- Joins the base of one pneumatic slide to the end plate of another, at right angles. 500 a year.
- Datum: the shared point where an M4 screw runs from the upper slide into the end plate; x along the upper slide.
- End plate below: M4 threads at x = −10 and +7, y = −5.5 and +4.5, and a 7 mm centring recess at the datum.
- Slide above: a second M4 screw at x = −30, which must find its thread in this part. Its tip reaches 4 mm below the slide's base. There are 7 mm centring recesses at the datum and at x = +24.
- A key slot in the slide's base, 2.5 mm wide at y = +12, ends at x = −31.8 and must stay open.
- The slide's base is 50 mm wide.
- Loads: 1,000 N squarely through the joint at x = +6.5; about 14 N m tilting if the tool jams.

The two hole patterns meet only at the datum, so a plate between them is screwed down first and the slide then covers its screws. Those four M4 heads must be flush, hence countersinks 2.35 mm deep.

The plate is 4 mm thick. That leaves 1.65 mm under the countersinks and gives the rear screw at x = −30 nearly 4 mm of thread. So short a thread is why I use 303 stainless and not aluminium. It is milled from flat in two set-ups.

A 7 mm hole goes right through at the datum. One long sleeve in it centres slide and end plate on each other directly, so the plate's own tolerance drops out. A 1.6 mm recess at x = +24 takes a second sleeve and fixes the slide's angle on the plate. The plate's own angle on the end plate hangs on its four countersunk screws: 0.1 mm of error there, about 10 mm from the datum, turns the slide by 0.6°. Their heads centre themselves, so the plate can't be trued as they are tightened. So mill the countersinks in one clamping with the 7 mm hole and the recess, to 0.03 mm, which keeps the plate's share to about 0.2°. The end plate's threads add their own error: once the screws are tight, check the plate's long edge against the end plate's with a dial gauge. If it is out, leave out the second sleeve and true the slide itself before its two screws are tightened; the 0.2 mm of play round the rear one allows 0.4° each way.

The outline is 65 × 24 mm. Its rear corners are cut back 15 × 5 mm to leave the key slot open.

The part in CadQuery (millimetres):

```python
"""Adapter. Between the cross slide's yoke (the end plate) and the main slide's base (the upper slide).

The origin is the main slide's: the brief's datum lies at x = 77, y = 0, and z = 0 is the top face, against the slide's base.
"""

import cadquery as cq

CLEARANCE = {2.5: 2.9, 3: 3.4, 4: 4.5, 5: 5.5}
COUNTERSINK = 9.2  # for ISO 10642 M4 heads
EDGE = 0.3
RECESS_D, RECESS_DEPTH = 7, 1.6
COVER_L, HOUSING_BASE_L = 25, 55  # a housing is its stroke longer
RAIL_L = 53
RAIL_HOLES = (10, 20, 34, 44)
YOKE_CENTRE = (-1.5, 11)  # M4, with a centring recess
YOKE_HOLES = [(y, z) for z in (6.5, 16.5) for y in (-8.5, 8.5)]  # M4

# The main slide
STROKE = 30
RAIL_BOLTS = RAIL_HOLES[1:2]  # rail holes through which base screws go on into the mount
FLOOR_BOLTS = (47,)  # base screws that sit in the housing's floor
RAIL_X = COVER_L + HOUSING_BASE_L + STROKE - RAIL_L
BOLTS = [RAIL_X + x for x in RAIL_BOLTS]
RAIL_SCREWS = [RAIL_X + x for x in RAIL_HOLES if x not in RAIL_BOLTS]
SLEEVES = (BOLTS + RAIL_SCREWS[::-1])[:2]  # the two places on the base that carry centring sleeves

ADAPTER_X, ADAPTER_W, ADAPTER_T, ADAPTER_R = (41, 106), 24, 4, 2
ADAPTER_TAIL = (15, 5)  # its rear corners are cut back so far along and across, to clear the key slot
ADAPTER_SCREWS = [(BOLTS[0] + YOKE_CENTRE[0] - y, YOKE_CENTRE[1] - z) for y, z in YOKE_HOLES]

(rear, front), (along, across), half = ADAPTER_X, ADAPTER_TAIL, ADAPTER_W / 2
side = [(rear, half - across), (rear + along, half), (front, half)]

adapter = (
    cq.Workplane("XY")
    .polyline([(x, -y) for x, y in side] + side[::-1])
    .close()
    .extrude(-ADAPTER_T)
    .edges("|Z")
    .fillet(ADAPTER_R)
)

# Screws and sleeves, from the top face
adapter = (
    cq.Workplane("XY")
    .add(adapter.val())
    .pushPoints(ADAPTER_SCREWS)
    .cskHole(CLEARANCE[4], COUNTERSINK, 90)
    .pushPoints([(x, 0) for x in FLOOR_BOLTS])
    .hole(4)
    .pushPoints([(SLEEVES[0], 0)])
    .hole(RECESS_D)
    .pushPoints([(SLEEVES[1], 0)])
    .circle(RECESS_D / 2)
    .cutBlind(-RECESS_DEPTH)
)

# Lead-ins for the sleeves: the first enters from below, the second from above
adapter = adapter.edges(
    cq.selectors.NearestToPointSelector((SLEEVES[0], 0, -ADAPTER_T))
    + cq.selectors.NearestToPointSelector((SLEEVES[1], 0, 0))
).chamfer(EDGE)

result = adapter
```
